- Carries the lower end of a suction motor in its housing and keeps its hum out of the machine.
- Datum: the housing's inner floor, motor axis vertical, z up; mm.
- Housing: a round collar on the floor, 60 bore widening to 60.4, up to z 9.5. A 40 mm hole in the floor lets cooling air out.
- Motor: ring-shaped foot, 48 outside and 40 inside, its face at z 5.5, and 11 high up to the wider cowl. A second mount holds the top.
- Motor mass 1.25 kg, speed 22,000 rpm (367 Hz).
- Warm, dry air flows down through the middle.
- Fitted by hand from above, with no access later.
- Yearly quantity 3,000.

Hum at 367 Hz calls for a support that is soft compared with the motor's mass. Under the foot lie 5.5 mm of EPDM on a ring of 553 mm². With a modulus of about 3 MPa that gives 300 N/mm, and 1.25 kg on it alone would resonate near 80 Hz, well below running speed. The top mount adds its own stiffness, so the motor in place resonates higher. The two isolate only while that stays below 367/√2 = 260 Hz, which allows them about 3,300 N/mm together, both along the axis and sideways, where the rotor's imbalance pushes. This is an estimate to be tested with both mounts in place. EPDM also stands the warm air.

The same piece centres the motor. A collar rises 9 mm round the foot, and its bore of about 47.5 mm grips the 48 mm foot. Outside, it is slightly larger than the housing's collar, so it stays put when the motor is pushed in. The 6 mm wall between them keeps metal from touching plastic sideways.

The 40 mm hole matches the motor's outlet and the floor's, so the air has a straight way out. A plain ring presses in a two-part mould.

The part in FreeCAD (millimetres):

```python
"""Foot mount; z = 0 is the underside of the housing's floor, 2.5 below its inner floor."""

import FreeCAD as App
import Part
from FreeCAD import Vector

THIN_WALL = 2.5
COOLING_D = 40
MOTOR_LIFT = 8
FOOT_R = 24


def half_section(points):
    """The (radius, z) outline of a round piece."""
    corners = [Vector(r, 0, z) for r, z in points]
    return Part.Face(Part.makePolygon(corners + corners[:1]))


mount = half_section([
    (COOLING_D / 2, THIN_WALL),
    (FOOT_R + 6.2, THIN_WALL),
    (FOOT_R + 6.4, MOTOR_LIFT + 9),
    (FOOT_R - 0.2, MOTOR_LIFT + 9),
    (FOOT_R - 0.3, MOTOR_LIFT),
    (COOLING_D / 2 + 0.1, MOTOR_LIFT),
]).revolve(Vector(0, 0, 0), Vector(0, 0, 1), 360)

result = mount
Part.show(result)
```
